A ring of twenty M4 button-head screws round a robot's upper arm has to be covered against knocks and dirt, by something a fitter can take off and refit without tools. From the face of a 149 mm metal ring at 0, the arm beneath is 144 mm in diameter, narrows at 30° to the axis down to 137 at 6 mm, and stays so to a step at 18 mm, where it is 149 again. The heads are 7.6 mm across, lie between −0.3 and 6.6 mm, reach a radius of 73 mm and are evenly spaced from 9° on; the cover may stand up to 152 mm in diameter, meets coolant and cleaning water, and 600 are made a year.

Tool-free removal over a waisted seat points to a stretched rubber band. EPDM would stand water and ageing but swells in oily coolant, and a swollen band goes slack. So the band is moulded in HNBR, which stands oil as well; lasting contact with the coolant in use should still be tested.

It is 18 mm wide and fills the waist, so the step and the cone keep it in place. The bore is 141.7 mm at the front and 134.7 over the waist, each 2.3 mm under the arm. That is about 1.6 % of stretch, enough to grip. To pass the 149 mm ring or the step, the narrow bore has to stretch by 14.3 mm, about 11 %, which rubber still allows by hand.

Twenty pockets, 8.4 mm wide and 7 deep, clear the screw heads and leave a 1.2 mm skin over them. As moulded the outside is 148.2 mm. Stretched on, it grows to about 150.4, so it stands 0.7 mm proud of the metal ring and takes the first rub. The pockets then clear the heads by about 1 mm.

CAD program (CadQuery, mm):

```python
"""Medium link band, moulded in HNBR, which stands oily coolant."""

import math
import cadquery as cq

LEAD = 0.5  # lead-in chamfer
STRETCH, STRETCH_MOST = 0.02, 2.3  # a band's bore is so much under its collar: share, and mm at most
BUTTON_HEAD = 1.9  # ISO 7380, in diameters
LEAN = 30  # of a coupling's screws, from radial toward the shoulder
FACET, HEAD_PLAY = 0.15, 0.4  # the flat under each of their heads: its depth in the collar's cone, and its room round the head
BAND_SKIN = 1.2  # a band's thickness over the screw heads

# The medium coupling; z = 0 is the seam between bright ring and band
port_d, band_t, waist = 149, 2.5, 137
m, count = 4, 20
width = 18

sin, cos = math.sin(math.radians(LEAN)), math.cos(math.radians(LEAN))
collar = port_d - 2 * band_t
cone = (collar - waist) / 2 * cos / sin
head_r = BUTTON_HEAD * m / 2
flat_z = (2 * head_r + HEAD_PLAY) * cos - FACET / sin  # the deep edge of a flat

under = min(math.ceil(10 * STRETCH * collar) / 10, STRETCH_MOST)
d = round(port_d - under / 3, 1)

rubber = (
    cq.Workplane("XZ")
    .polyline([
        ((collar - under) / 2, 0),
        (d / 2 - LEAD, 0),
        (d / 2, LEAD),
        (d / 2, width - LEAD),
        (d / 2 - LEAD, width),
        ((waist - under) / 2, width),
        ((waist - under) / 2, cone),
    ])
    .close()
    .revolve(360, (0, 0, 0), (0, 1, 0))
)

pocket = port_d - waist
pockets = (
    cq.Workplane("XY")
    .polarArray(d / 2 - BAND_SKIN - pocket / 2, 180 / count, 360, count)
    .rect(pocket, 2 * (head_r + HEAD_PLAY))
    .extrude(flat_z + HEAD_PLAY)
)

result = rubber.cut(pockets)
```
